- Holds a sensor magnet on the end of a servo's output shaft, centred on the axis.
- Datum: the shaft's lower end face, distances downward.
- Shaft: hardened steel, with a 2 mm hole in its end, reamed 2.7 mm deep.
- A ball bearing of 4 mm bore surrounds the shaft's end and reaches 0.1 below it. Shaft, holder and magnet must lift out upward through it as one.
- Magnet: disc 3 × 2 mm, magnetised across its diameter.
- Angle chip: face at 3.6; it wants 1 mm of air to the magnet.
- 54 rpm, no load beyond its own weight; the angle must not slip.
- 20,000 yearly.

The holder must not draw the magnet's field aside, so it is brass, which is non-magnetic and turns easily. All its faces are round about one axis.

At 3.8 mm outside it passes the 4 mm bearing bore with 0.1 mm a side. The shaft can then be taken out without parting the magnet from it, and the zero stays set.

The body is 2.6 mm long, which puts the magnet's face 1 mm from the chip. Its pocket is 3.05 mm across and 2 mm deep, so the magnet sits flush, inside a wall of 0.37 mm. The 0.6 mm of brass behind it keeps the magnet off the steel shaft.

A peg of 1.98 × 2.5 mm centres the holder in the shaft. Peg and magnet are both glued, and the small play in each seat is there for the adhesive.

The part in CadQuery (millimetres):

```python
"""Magnet holder. Its lower face, flush with the magnet, lies on z = 0 and the peg points up; the shaft's end face, the brief's datum, is at z = 2.6."""

import cadquery as cq

LEAD_IN = 0.3  # chamfer on the peg's end
GEAR_EDGE = 0.1
GLUE_PLAY = 0.02  # in seats that take retaining compound
HOLDER_D, HOLDER_L = 3.8, 2.6
PEG_D = 2
PEG_L = 2.5
MAGNET_T = 2
MAGNET_SEAT = 3.05


holder = (
    cq.Workplane("XY")
    .circle(HOLDER_D / 2)
    .extrude(HOLDER_L)
    .edges("%CIRCLE")
    .chamfer(GEAR_EDGE)
)

# peg
holder = (
    holder.faces(">Z")
    .workplane(origin=(0, 0, HOLDER_L))
    .circle((PEG_D - GLUE_PLAY) / 2)
    .extrude(PEG_L)
    .faces(">Z")
    .edges()
    .chamfer(LEAD_IN)
)

# magnet seat
holder = (
    holder.faces("<Z")
    .workplane(origin=(0, 0, 0))
    .hole(MAGNET_SEAT, MAGNET_T)
    .faces("<Z")
    .edges(cq.selectors.RadiusNthSelector(0))
    .chamfer(GEAR_EDGE)
)

result = holder
```
